A safety laser scanner of 0.8 kg has to sit level and square on a vehicle's nose, and go back to the same place after it has been exchanged. From the scanner's axis, its 80 mm square base has M5 threads on a 60 x 60 mm pattern and 4 mm dowel holes 28 mm to each side. The frame offers two seats, each 10 mm wide and 75 mm to the side, with M5 threads 23 mm before and behind the axis and a 4 mm dowel between them. The threads and dowel holes are cut after the frame has been welded. Rings of 0.5 to 1.5 mm under those four screws tilt the scanner by up to a degree; make 200 a year.

The scanner is narrower than the gap between the seats, so a plate has to bridge them. I use 6061-T6, 170 x 76 x 10 mm. The thickness gives each of the scanner's dowels 6 mm of press fit, and the plate stays flat under its screws.

The scanner's dowels sit in 3.98 mm holes. The frame's dowels need a looser fit, because the plate has to tilt: one enters a 4.1 mm hole, the other a 4.1 mm slot that is open to the plate's end. The hole fixes the position and the slot fixes the heading, while the distance between the two dowels may be slightly out. The round screw holes limit that error to about 0.25 mm, which is enough because the frame is tapped and reamed after welding.

All eight screw holes are 5.5 mm clearance holes. The outline is cut by laser. Every hole and the slot are then milled in one set-up, because their positions relative to each other aim the scanner. The plate is left bare, so no coating changes the fits.

CAD program (FreeCAD, mm):

```python
"""Scanner bracket."""

import FreeCAD as App
import Part
from FreeCAD import Vector

SCANNER_Y = 284
SCANNER_SCREWS, SCANNER_DOWELS, DOWEL_HOLE, DOWEL_SLIP = 60, 56, 3.98, 4.1  # for ISO 2338 4 m6: a press fit, and room to tilt by a degree
MOUNT_PLATE, MOUNT_R, MOUNT_SCREWS = (170, 76, 10), 8, 46  # scanner bracket
CHEEK_X = 75
CLEAR = {3: 3.4, 4: 4.5, 5: 5.5, 6: 6.6, 8: 9, 10: 11}
SIDES = (-1, 1)
CORNERS = [(sx, sy) for sy in SIDES for sx in SIDES]


def pattern(w, l, at=(0, 0)):
    return [(at[0] + sx * w / 2, at[1] + sy * l / 2) for sx, sy in CORNERS]


CHEEK_TAPS = [SCANNER_Y + s * MOUNT_SCREWS / 2 for s in SIDES]
MOUNT_XY = [(s * CHEEK_X, y) for y in CHEEK_TAPS for s in SIDES]


def bore(part, places, d, depth=30):
    """Holes through a part, each along the Z of its place."""
    return part.cut([Part.makeCylinder(d / 2, depth, Vector(x, y, -depth / 2)) for x, y in places])


w, l, t = MOUNT_PLATE
part = Part.makeBox(w, l, t, Vector(-w / 2, -l / 2, 0))
uprights = [e for e in part.Edges if abs(e.CenterOfMass.z - t / 2) < 1e-6]
part = part.makeFillet(MOUNT_R, uprights)

# slot, open at the +X end
r = DOWEL_SLIP / 2
x0, x1 = CHEEK_X - 1, w / 2 + 5
a, b = Vector(x0, r, -1), Vector(x0, -r, -1)
c, d = Vector(x1, -r, -1), Vector(x1, r, -1)
outline = Part.Wire([
    Part.Arc(a, Vector(x0 - r, 0, -1), b).toShape(),
    Part.LineSegment(b, c).toShape(),
    Part.LineSegment(c, d).toShape(),
    Part.LineSegment(d, a).toShape(),
])
part = part.cut(Part.Face(outline).extrude(Vector(0, 0, t + 2)))

part = bore(part, [(-CHEEK_X, 0)], DOWEL_SLIP)
part = bore(part, [(x, y - SCANNER_Y) for x, y in MOUNT_XY] + pattern(SCANNER_SCREWS, SCANNER_SCREWS), CLEAR[5])
part = bore(part, [(s * SCANNER_DOWELS / 2, 0) for s in SIDES], DOWEL_HOLE)

result = part
Part.show(result)
```
